Each of eight stator poles needs a winding that gives at least 75 ampere-turns at 6.5 A, with as little heat as the room allows; 40,000 are needed a year. The pole's neck is 7 mm wide with 0.25 mm of film on each side and 53 mm long with a 1.5 mm rounded insulator at each end, and guards leave 18.3 to 24.2 mm from the motor's axis. A like winding sits 45 degrees away and a needle must still pass between the two, while both ends leave rearward through a board whose back is 7.7 mm behind the steel, one 18.75 mm out and 4.25 mm to the side, the other 23.2 mm out and 8.3 mm to the opposite side.

75 ampere-turns at 6.5 A takes 12 turns, which give 78. A needle lays enamelled copper wire straight onto the pole, since a finished coil wouldn't pass over the pole's shoe.

I use 0.85 mm wire, 0.87 with its enamel. At a pitch of 0.9 mm, six lie side by side between the guards. The next layer nests in their grooves, 0.78 mm further out, and a short third layer completes the count. About 3.4 mm stays free between neighbouring coils for the needle. At 20 °C the coil has about 0.049 ohm, so it loses 6.5² x 0.049 = 2.1 W. Copper gains 0.39% a degree, so at 100 °C the same current loses 6.5² x 0.049 x 1.31 = 2.7 W. At 11.5 A/mm² the wire is heavily loaded, so heat has to leave through the steel.

At the rear every turn runs straight across. At the front it steps to its next place, where the layers cross and stand higher. The start rises straight to its hole, and the finish first crosses over to its own. Both stand 0.6 mm proud of the board for soldering.

The model, in CadQuery:

```python
"""Coil."""

import math
import cadquery as cq

SHEET, STATOR_SHEETS = 0.5, 106
STACK = SHEET * STATOR_SHEETS  # the die gauges its strip and adds or drops sheets, so that each stack is within 0.25 of its length
ARM_H = 1.5
REAR_GUARD_H = 6.5
WIRE_D, ENAMELLED_D, WIRE_PITCH, WIRE_BEND = 0.85, 0.87, 0.9, 1.5
LAYERS = ((0, 1, 2, 3, 4, 5), (5.5, 4.5, 3.5, 2.5, 1.5), (1, 2))  # the wire's 13 places, in pitches from the first; each of the 12 turns starts in one and ends in the next
NESTED, CROSSED, CLIMB = WIRE_PITCH * math.sqrt(3) / 2, 1.8, 0.55  # from layer to layer: in the grooves, and in front, where the layers cross
COIL_INNER, COIL_SIDE, COIL_END = 18.75, 4.25, STACK / 2 + ARM_H + WIRE_D / 2
FINISH_X, FINISH_Y, FINISH_FROM, FINISH_TO = 23.2, 8.3, 3, 4.5  # the finish crosses to the line of its hole in the board between these two heights over the steel
WIRE_PROUD = 0.6
BOARD_T = 1.2


def coil_corners():
    """The wire's way round the pole on +x as (corner, bend radius), from its start to its finish; z = 0 is the middle of the stack.
    At the rear each turn runs straight across; in front it moves on to the next one's place."""
    def corner(layer, row, side, z):
        return (COIL_INNER + row * WIRE_PITCH, side * (COIL_SIDE + layer * NESTED), z), WIRE_BEND + layer * NESTED

    places = [(layer, row) for layer, rows in enumerate(LAYERS) for row in rows]
    tail = STACK / 2 + REAR_GUARD_H + BOARD_T + WIRE_PROUD
    corners = [corner(*places[0], 1, tail)]
    for here, there in zip(places, places[1:]):
        front, rear = -COIL_END - here[0] * CROSSED, COIL_END + there[0] * NESTED
        leaves, arrives = (CLIMB, WIRE_PITCH) if there[0] > here[0] else (0, 0)
        corners += [corner(*here, 1, front - leaves), corner(*there, -1, front - arrives)]
        if there != places[-1]:
            corners += [corner(*there, -1, rear), corner(*there, 1, rear)]
    corners.append((corner(*places[-1], -1, STACK / 2 + FINISH_FROM)[0], WIRE_BEND))
    corners += [((FINISH_X, -FINISH_Y, z), WIRE_BEND) for z in (STACK / 2 + FINISH_TO, tail)]
    return [(cq.Vector(p), r) for p, r in corners]


def coil_bends():
    """Each bend of the wire: where it begins, its middle and where it ends."""
    corners, bends = coil_corners(), []
    for (before, _), (corner, radius), (after, _) in zip(corners, corners[1:], corners[2:]):
        into, out = (corner - before).normalized(), (after - corner).normalized()
        leg = radius * math.tan(into.getAngle(out) / 2)
        middle = corner + (out - into).normalized() * (math.hypot(leg, radius) - radius)
        bends.append((corner - into * leg, middle, corner + out * leg))
    return bends


# Wound in place on its pole
corners = coil_corners()
start, finish = corners[0][0], corners[-1][0]
edges, here = [], start
for begin, middle, end in coil_bends():
    edges += [cq.Edge.makeLine(here, begin), cq.Edge.makeThreePointArc(begin, middle, end)]
    here = end
edges.append(cq.Edge.makeLine(here, finish))
wire = cq.Wire.assembleEdges(edges)

coil = (
    cq.Workplane("XY", origin=start.toTuple())
    .circle(ENAMELLED_D / 2)
    .sweep(wire, transition="transformed")
)

result = coil
```
